This is the base and track of a small belt-driven axis, used indoors; 200 a year. Heights are from its underside, sideways sizes from its centre plane. A carriage 88 mm long needs 300 mm of travel between end plates that lap the ends by 36 and 39 mm. Its wheels, 24 mm across with 45° flanks and a 5.4 mm tread, turn on vertical axles 20.05 mm each side, at height 70. A 5 mm belt runs centrally, out at height 78 to 80.5 and back at 56.5 to 62. Brackets grip one side with M5 T-nuts at heights 10 and 30; end plates and covers use the same nuts at 50 and 70. The nuts are 9.5 mm wide and 3.2 mm thick, with a 5.8 mm neck and 1.3 mm chamfers along the two edges that go deepest into the slot. At each end two 4 mm dowels enter the rear face, 8 and 30 mm in, at height 60, and carry up to 204 N. A tensioning screw presses on one end, 8.3 mm to the rear at height 77.5, with up to 204 N.

Track, T-slots and belt passage all run the full length, so one extruded section does all three jobs. I use 6063-T6 V-slot profile, 20 x 80 mm, sawn to 500 mm and anodised. The travel needs 463 mm; 500 mm gives 337 mm.

Each slot opens 9.2 mm wide and narrows at 45° to a 6.2 mm throat. The flanks carry the wheels, and the throat passes the T-nut's neck and leaves the outgoing belt 0.6 mm each side. Behind the 1.8 mm lips the slot is 11 mm wide at most and 4.3 mm deep, enough for the nut. The belt returns through the top one of three cavities, 12.2 mm high where the belt runs.

The dowel holes are 4.1 mm, a slip fit, drilled through the 1.8 mm rear wall with a small countersink. Below the countersink 1.5 mm of wall is left, and two dowels at 204 N press on it with about 17 MPa. The tensioning screw meets the solid corner between the top and side slots. Four 4.2 mm cores can be tapped M5.

The part in CadQuery (millimetres):

```python
"""Rail."""

import cadquery as cq

RAIL_LENGTH, RAIL_W, RAIL_H, RAIL_R = 500, 20, 80, 1.5
CELL = 20
VEE_W, THROAT_W, LIP = 9.2, 6.2, 1.8
SLOT_W, SLOT_DEPTH, SLOT_FLOOR = 11, 6.1, 5.7
CORE_D = 4.2  # tapping size for M5
SLOT_Z = [CELL / 2 + CELL * k for k in range(RAIL_H // CELL)]
AXIS_Z = SLOT_Z[-1]  # wheels and motor are level with the top side slot
FACE_Y = RAIL_W / 2
LEAD_IN = 0.3
DOWEL_D = 4
DOWEL_HOLE = DOWEL_D + 0.1
DOWEL_Z, DOWELS_FROM_END = AXIS_Z - CELL / 2, (8, 30)
DOWELS_X = [*DOWELS_FROM_END, *[RAIL_LENGTH - x for x in DOWELS_FROM_END]]


def mirrored(half):
    """A closed outline from its half on the positive side of the first coordinate."""
    return half + [(-u, v) for u, v in reversed(half)] + half[:1]


def rail_section():
    """Ten slots, four core holes and three cavities; the belt comes back through the top cavity."""
    shoulder = SLOT_DEPTH - (SLOT_W - SLOT_FLOOR) / 2
    slot = [(VEE_W / 2, 0), (THROAT_W / 2, (VEE_W - THROAT_W) / 2), (THROAT_W / 2, LIP), (SLOT_W / 2, LIP), (SLOT_W / 2, shoulder), (SLOT_FLOOR / 2, SLOT_DEPTH)]
    side = (CELL - SLOT_W) / 2 - LIP
    cavity = [(SLOT_FLOOR / 2, -SLOT_DEPTH), (SLOT_FLOOR / 2 + SLOT_DEPTH - side, -side), (FACE_Y - LIP, -side)]
    cavity += [(u, -v) for u, v in reversed(cavity)]
    mouths = [(way * FACE_Y, z, way * 90) for way in (-1, 1) for z in SLOT_Z] + [(0, 0, 0), (0, RAIL_H, 180)]
    return (
        cq.Sketch()
        .push([(0, RAIL_H / 2)])
        .rect(RAIL_W, RAIL_H)
        .reset()
        .vertices()
        .fillet(RAIL_R)
        .reset()
        .push([cq.Location((u, v, 0), (0, 0, 1), angle) for u, v, angle in mouths])
        .polygon(mirrored(slot), mode="s")
        .reset()
        .push([(0, z + CELL / 2) for z in SLOT_Z[:-1]])
        .polygon(mirrored(cavity), mode="s")
        .reset()
        .push([(0, z) for z in SLOT_Z])
        .circle(CORE_D / 2, mode="s")
        .reset()
    )


section = rail_section()
rail = cq.Workplane("YZ").placeSketch(section).extrude(RAIL_LENGTH)
rail = (
    rail.copyWorkplane(cq.Workplane("ZX", origin=(0, FACE_Y, DOWEL_Z)))
    .pushPoints([(0, x) for x in DOWELS_X])
    .cskHole(DOWEL_HOLE, DOWEL_HOLE + 2 * LEAD_IN, 90, depth=2 * LIP)
)

result = rail
```
